The brush roller of a robot vacuum cleaner has a hollow ABS core, 20 mm outside, with a 14 mm bore that narrows slightly inward. One end needs a permanent plug that couples the roller to its gearbox. Count from the core's end face outward: the gearbox offers a 7 mm square socket with 0.6 mm corner radii, from 8.3 to 14.1 mm. It turns at 1,250 rpm and gives up to 0.15 N·m when the brush jams; the plug also carries about 2 N of weight. Owners take the roller out to cut off hair and put it back by hand, at a tilt of about 7.5°, without looking. There will be 100,000 a year.

Since the core is ABS, I mould the plug in ABS too and weld the two together; no screw or pin is needed.

A hollow spigot, 13.9 mm at its root and 5 mm long, centres it in the bore. A flange 23 mm across and 2 mm thick closes the core and stands 1.5 mm above its surface, a low wall against hair creeping to the end.

A round neck leads to the square. The square is 6.75 mm wide, so it has 0.25 mm of play in the socket, and its 0.8 mm corner radii clear the socket's 0.6 mm. The flats engage over 3 mm. At 0.15 N·m each of the four faces takes about 150 / (4 × 2.5) = 15 N, which is little. The last 2.5 mm taper by 12° a side, so the tilted roller finds its socket.

A stepped hole from the core's side takes the thick middle out of the neck and most of the square, which limits sink marks.

The model, in OpenSCAD:

```openscad
// Roller drive end.

$fn = 96;

eps = 0.01;

DRAFT = 1.0;  // degrees, on low and on tall walls
DEEP_DRAFT = 0.55;
FLANGE = 2.0;
DRIVE_SQUARE = 7.0;

side = DRIVE_SQUARE - 0.25;
corner = 0.8;

// A round boss from level a up to level b, narrowing toward b.
module pad(d, a, b, draft = DRAFT) {
    translate([0, 0, a])
        cylinder(h = b - a, r1 = d / 2, r2 = d / 2 - (b - a) * tan(draft));
}

// A square boss with rounded corners, narrowing toward b.
module square_pad(w, r, a, b, draft = DRAFT) {
    hull()
        for (x = [-1, 1], y = [-1, 1])
            translate([x * (w / 2 - r), y * (w / 2 - r), 0])
                pad(2 * r, a, b, draft);
}

// A round cutter from level a up to level b, continued below its mouth at a.
module pocket(d, a, b, draft = DRAFT) {
    pad(d + 2 * eps * tan(draft), a - eps, b, draft);
}

// Flange and hollow spigot of an end of the roller; the core's end face is at z = 0.
module roller_plug() {
    rotate_extrude()
        polygon([
            [0, FLANGE], [11.5, FLANGE], [11.5, 0], [6.95, 0], [6.85, -4.6],
            [6.45, -5], [5.2, -5], [5, 0], [0, 0]
        ]);
}

difference() {
    union() {
        roller_plug();
        pad(9.6, FLANGE, 7.3);
        square_pad(side, corner, 7.3, 11.3, DEEP_DRAFT);  // the flats that drive
        square_pad(side - 0.08, corner, 11.3, 13.8, 12);  // a lead-in, so that the roller tilts in
    }
    pocket(5.6, 0, 5.4);
    pocket(3, 5.4, 11.6);
}
```
